The lid and hood of a wafer saw come down on the bare front edge of a stainless drain pan. A seal is needed there to keep the spray in.
- The edge is straight, level and 1.5 mm thick. The pan's sides stand 412.5 mm to the left and right of its middle.
- A console lies against the edge's outer face, so nothing may stick out there.
- The lid is 5 mm thick and covers the edge from 230 mm left to 54 mm right of the middle. It is opened and shut for every blade change.
- The hood, a 1.5 mm sheet, stands from there on to the left. Beyond 411 mm it comes down beside the seal.
- Both end 3.5 mm above the edge, their fronts flush with its outer face.
- Inside, a sheet apron starts 13 mm behind the edge's outer face.
- Water and silicon slurry. One per machine, 100 machines a year.

Lid and hood stop 3.5 mm above the edge, and neither will be perfectly straight. I use closed-cell EPDM sponge, which gives easily and doesn't soak up water. It is 5 mm thick over the edge, so both sink in by 1.5 mm, or 30%.

The profile is an angle. Its top is 11.5 mm wide, more than twice the lid's thickness, so the lid still lands on it when it hangs a little out of line. A leg 10 mm thick goes down 8 mm inside the pan. It gives the glue an upright face and keeps the strip from being pushed outward. There is no leg outside, where the console lies. The leg ends 1.5 mm short of the apron.

One piece, 821 mm long, is sawn from the profile. It has no joint under the lid, leaves 0.5 mm to the hood's corner, and also covers the bare sheet edge to the right of the lid.

The model, in OpenSCAD:

```openscad
// Pan seal. Sponge rubber over the pan's front edge; lid and hood sink into it.
// x counts outward from the edge's inner face, and z up from its top.
// SEAL_FRONT is the seal's side inside the pan, away from the console.

$fn = 96;
eps = 0.01;

SHEET = 1.5;
PAN_HALF = 414;
PAN_IN = PAN_HALF - SHEET;
SEAL_HALF = PAN_IN - 2;
SEAL_THICK = 5;
SEAL_FRONT = -10;
SEAL_BOTTOM = -8;

// Cross-section, drawn in x and z.
module profile() {
    difference() {
        hull() {
            translate([SHEET - 1, SEAL_THICK - 1]) circle(r = 1);
            translate([SEAL_FRONT + 2, SEAL_THICK - 2]) circle(r = 2);
            translate([SEAL_FRONT + 2, SEAL_BOTTOM + 2]) circle(r = 2);
            translate([0, SEAL_BOTTOM]) square(SHEET);
        }
        // step that sits on the pan's edge
        translate([0, SEAL_BOTTOM - eps]) square([SHEET + eps, eps - SEAL_BOTTOM]);
    }
}

rotate([90, 0, 0])
    linear_extrude(height = 2 * SEAL_HALF, center = true)
        profile();
```
